This is the rear half of a swimming bath toy's round hull, 47 mm across at the seam, and it holds the motor and keeps out soapy water at 40 °C and 1 m depth; 100,000 are needed a year. Measured aft from the seam on the hull's axis, an ABS retainer's skirt of 44.2 mm diameter fills the first 5 mm and must be clocked at the belly by a slot in its last 2 mm, which is 1.2 to 1.3 mm wide, the motor's front face sits at 40.2 mm (can 20.1 mm high, 15.1 mm across its side flats, 25 mm long, with a boss 6.1 x 1.6 mm and a 2 mm shaft), and a pair of ABS feet on a 2 mm strap sits against the tail at 42 mm, with holes of 2.1 mm at 8.5 mm each side and a middle bore of 8.9 mm. A lip seal 6 mm across and 2 mm long starts at 43 mm with a 2.4 mm long cap behind it, the propeller's hub begins at 49 mm, and the motor stalls at 1.75 mN·m.

Everything in this shell comes free along one axis, so it is moulded in ABS and drawn along that axis. ABS also lets the retainer and feet be cemented on.

The wall is 1.8 mm, and 1.2 to 1.4 mm where it takes the retainer's skirt. Six ribs run forward from the tail wall and hold the can by its flats and crowns with 0.05 mm of play at their roots. They take the motor's torque without a screw, and their front ends slope to lead the can in. A small rib at the belly clocks the retainer.

The tail boss is 8.8 mm across and runs to 48 mm, which leaves 1 mm to the propeller. Its 6 mm seal pocket has a 1.4 mm wall round it. After the cap is in, the boss's rim is heat-staked over it at three places, each lapping 0.6 mm.

Two 2 mm dowels locate the feet. Pads on the tail blend the feet into the flanks, and a 0.2 mm deep crease marks each thigh. The crease runs nearly along the draw and rises more gently than the hull tapers, so it slides out of the cavity. It stops short of the thigh's front: a crease that turned up round it would lie across the draw there, and be undercut by about 0.14 mm.

The part in build123d (millimetres):

```python
"""Rear shell."""

import functools
import math
from build123d import *

DRAFT = 0.7  # degrees, on the ribs and the skirt's seat
SLOPE = math.tan(math.radians(DRAFT))
CEMENT = 0.05  # bond line
RIB = 1.1  # each rib is 0.2 or 0.3 thicker than this at its root
HULL_R, HULL_DRAFT = 23.5, 1
TAIL = 42
REAR = ((0, HULL_R), (15, 22.2), (30, 18.6), (TAIL, 13.6))
WALL = 1.8
SEAM_EDGE = 0.2
TAIL_EDGE = 1.2
FOOT = ((0, 6.7, 0), (5, 7.5, 12), (17.2, 12, 1.4), (17.7, 4.5, 3), (23.2, 0, 2))
FOOT_FACES = (12.5, 14.9, 0.3, 0.7)  # y of the inner and outer face, and how far each falls away at the outer toes
LEG_L, LEG_FLARE = 13, 0.6  # the legs that blend from the flanks into the feet
THIGH = ((33, -5.3), (28, -4.5), (22, -3.7), (17.5, -3.2), (14, -2.9))  # (x, z) of the crease along each thigh; much steeper, and it would be undercut
CREASE_R, CREASE_DEPTH = 0.7, 0.2
YOKE = 2
DOWEL_D = 2
DOWEL_Y = 8.5
MOTOR_D = 20.1
MOTOR_FLATS = 15.1
MOTOR_BOSS_D, MOTOR_BOSS_H = 6.1, 1.6
MOTOR_FACE = TAIL - WALL
MOTOR_PLAY = 0.05
MOTOR_RIB_X, MOTOR_RIB_Z = 28, 3.5
GLAND_D, GLAND_END = 8.8, 48
SEAL_D = 6
SEAL_L = 2
SEAL_X = 43
SHAFT_HOLE = 2.4
CAP_L = 2.4
STAKES, STAKE_W, STAKE_LAP = 3, 1.4, 0.6
RINGS = ((-2.6, 22.28), (-6, 21.9))  # the hull's two O-rings, ahead of the seam: (x, radius of the bore round it); the first sets the skirt's radius
SPIGOT_PLAY = 0.2
SPIGOT_R = RINGS[0][1] - SPIGOT_PLAY
SKIRT_L, SKIRT_IN, KEY_X = 5, 20.9, 3
BULKHEAD_X, BULKHEAD = 12, 1.5
BULKHEAD_BACK = BULKHEAD_X + BULKHEAD


def across(x):
    """The plane across the axis at x; its own x and y are Y and Z."""
    return Plane.YZ.offset(x)


def turned(*points):
    """A solid of revolution about X through points (x, radius)."""
    with BuildPart() as solid:
        with BuildSketch():
            Polygon(*points, align=None)
        revolve(axis=Axis.X)
    return solid.part


def rib(x0, x1, y, z, width, height, turn=0):
    """A block along X that tapers from its root at x0 to x1."""
    with BuildPart() as solid:
        with BuildSketch(across(x0)):
            with Locations((y, z)):
                Rectangle(width, height, rotation=turn)
        extrude(amount=x1 - x0, taper=DRAFT)
    return solid.part


@functools.cache
def hull(profile, inset=0, pad=0):
    """Half a hull as one solid. With an inset it is the room inside, which runs 1 past the seam; pad thickens the nose."""
    nose = profile[0][1] == 0
    if nose:
        line = Edge.make_spline([Vector(p) for p in profile], [Vector(0, 1), Vector(1, math.tan(math.radians(HULL_DRAFT)))], scale=False)
    else:
        line = Edge.make_spline([Vector(p) for p in profile])
    if inset:
        steps = [k / 14 for k in range(15)]
        line = Edge.make_spline([line @ t + (line % t).cross(Vector(0, 0, inset + pad * (line % t).Y ** 3)) for t in steps], [line % 0, line % 1], scale=False)
    seam, end = (line @ 1, line @ 0) if nose else (line @ 0, line @ 1)
    past = [Vector(1 if nose else -1, seam.Y + SLOPE)] if inset else []
    rim = [seam, *past, Vector((past or [seam])[0].X, 0), Vector(end.X, 0), *([] if nose else [end])]
    with BuildPart() as solid:
        with BuildSketch() as section:
            with BuildLine():
                add(line)
                Polyline(rim)
            make_face()
            if inset and not nose:
                split(bisect_by=across(profile[-1][0] - inset), keep=Keep.BOTTOM)
                fillet(section.vertices().group_by(Axis.X)[-1].sort_by(Axis.Y)[-1], inset / 2)
        revolve(axis=Axis.X)
    return solid.part


def rim_at(solid, x):
    """The outer circle of a hull at x."""
    return solid.edges().filter_by(GeomType.CIRCLE).filter_by_position(Axis.X, x - 0.01, x + 0.01).sort_by(SortBy.RADIUS)[-1]


def legs(tail, k, faces):
    """The two pads on a tail that carry the feet's section forward into the flanks."""
    inner, outer, _, fall = faces
    with BuildPart() as pair:
        for x, grow in ((tail, 0), (tail - LEG_L * k, LEG_FLARE * k)):
            with BuildSketch(across(x)) as pad:
                high, edge = FOOT[0][1] * k + grow, outer + grow - fall * (FOOT[0][1] / FOOT[2][1]) ** 2
                with BuildLine():
                    ThreePointArc((edge, high), (outer + grow, 0), (edge, -high))
                    Polyline((edge, -high), (inner * 0.7, -high), (inner * 0.7, high), (edge, high))
                make_face()
                fillet(pad.vertices().group_by(Axis.X)[-1], 1.6 * k)
        loft()
        mirror(about=Plane.XZ)
    return pair.part


def creases(profile, k):
    """The fine grooves along both thighs; they run out at their ends."""
    points = []
    for n, (x, z) in enumerate(THIGH):
        at, normal = max(hull(profile).find_intersection_points(Axis((x * profile[-1][0] / TAIL, 0, z * k), (0, 1, 0))), key=lambda hit: hit[0].Y)
        points.append(at + normal * k * (CREASE_R + (0.1 if n in (0, len(THIGH) - 1) else -CREASE_DEPTH)))
    with BuildPart() as pair:
        with BuildLine() as path:
            Spline(points)
        with BuildSketch(Plane(path.line @ 0, z_dir=path.line % 0)):
            Circle(CREASE_R * k)
        sweep(path=path.line)
        mirror(about=Plane.XZ)
    return pair.part


def dowel(x, d, length):
    return turned((x, 0), (x, d / 2), (x + length - 0.3, d / 2), (x + length, d / 2 - 0.3), (x + length, 0))


staked = True  # as assembled; False gives the shell as moulded, with the seal pocket open

flat, crown = MOTOR_FLATS / 2 + MOTOR_PLAY, MOTOR_D / 2 + MOTOR_PLAY
with BuildPart() as ribs:  # they key the motor by its flats
    for side in (1, -1):
        add(rib(MOTOR_FACE + 0.5, MOTOR_RIB_X, 0, side * (crown + 5), RIB + 0.2, 10))
        for z in (MOTOR_RIB_Z, -MOTOR_RIB_Z):
            add(rib(MOTOR_FACE + 0.5, MOTOR_RIB_X, side * (flat + 6), z, 12, RIB + 0.2))
    add(turned((MOTOR_RIB_X - 1, 0), (MOTOR_RIB_X - 1, crown + 2), (MOTOR_RIB_X + 4, flat), (MOTOR_RIB_X + 4, 0)), mode=Mode.SUBTRACT)
    add(rib(BULKHEAD_BACK + 2, KEY_X + 0.1, 0, -SKIRT_IN - 1, RIB + 0.3, 2.3))  # clocks the retainer
    add(hull(REAR, WALL / 2), mode=Mode.INTERSECT)
with BuildPart() as shell:
    add(hull(REAR))
    fillet(rim_at(shell, 0), SEAM_EDGE)
    fillet(rim_at(shell, TAIL), TAIL_EDGE)
    add(creases(REAR, 1), mode=Mode.SUBTRACT)
    add(legs(TAIL, 1, FOOT_FACES))
    add(hull(REAR, WALL), mode=Mode.SUBTRACT)
    seat = SPIGOT_R + CEMENT  # for the retainer's skirt
    add(turned((0, 0), (0, seat + 0.3), (0.3, seat), (SKIRT_L, seat - SKIRT_L * SLOPE), (SKIRT_L, 0)), mode=Mode.SUBTRACT)
    add(ribs)
    add(turned((TAIL, 0), (TAIL, GLAND_D / 2), (GLAND_END - 0.3, GLAND_D / 2 - 0.1), (GLAND_END, GLAND_D / 2 - 0.4), (GLAND_END, 0)))
    for side in (1, -1):
        add(Pos(0, side * DOWEL_Y) * dowel(TAIL, DOWEL_D, YOKE))
    pilot, floor = MOTOR_BOSS_D / 2 + MOTOR_PLAY, MOTOR_FACE + MOTOR_BOSS_H + 0.1  # motor pilot, shaft hole and seal pocket
    add(turned((MOTOR_FACE, 0), (MOTOR_FACE, pilot + 0.3), (MOTOR_FACE + 0.3, pilot), (floor, pilot), (floor, SHAFT_HOLE / 2), (SEAL_X, SHAFT_HOLE / 2),
               (SEAL_X, SEAL_D / 2), (GLAND_END - 0.3, SEAL_D / 2), (GLAND_END, SEAL_D / 2 + 0.3), (GLAND_END, 0)), mode=Mode.SUBTRACT)
    if staked:  # the boss's rim is pushed in over the seal cap
        cap_end = SEAL_X + SEAL_L + CAP_L
        for x, r, wide, mode in ((cap_end, SEAL_D / 2, 2 * STAKE_LAP, Mode.ADD), (GLAND_END - 0.4, GLAND_D / 2, 2 * STAKE_LAP + 0.4, Mode.SUBTRACT)):
            with BuildSketch(across(x)):
                with PolarLocations(r, STAKES, 90):
                    Rectangle(wide, STAKE_W)
            extrude(amount=GLAND_END - x, mode=mode)

result = shell.part
```
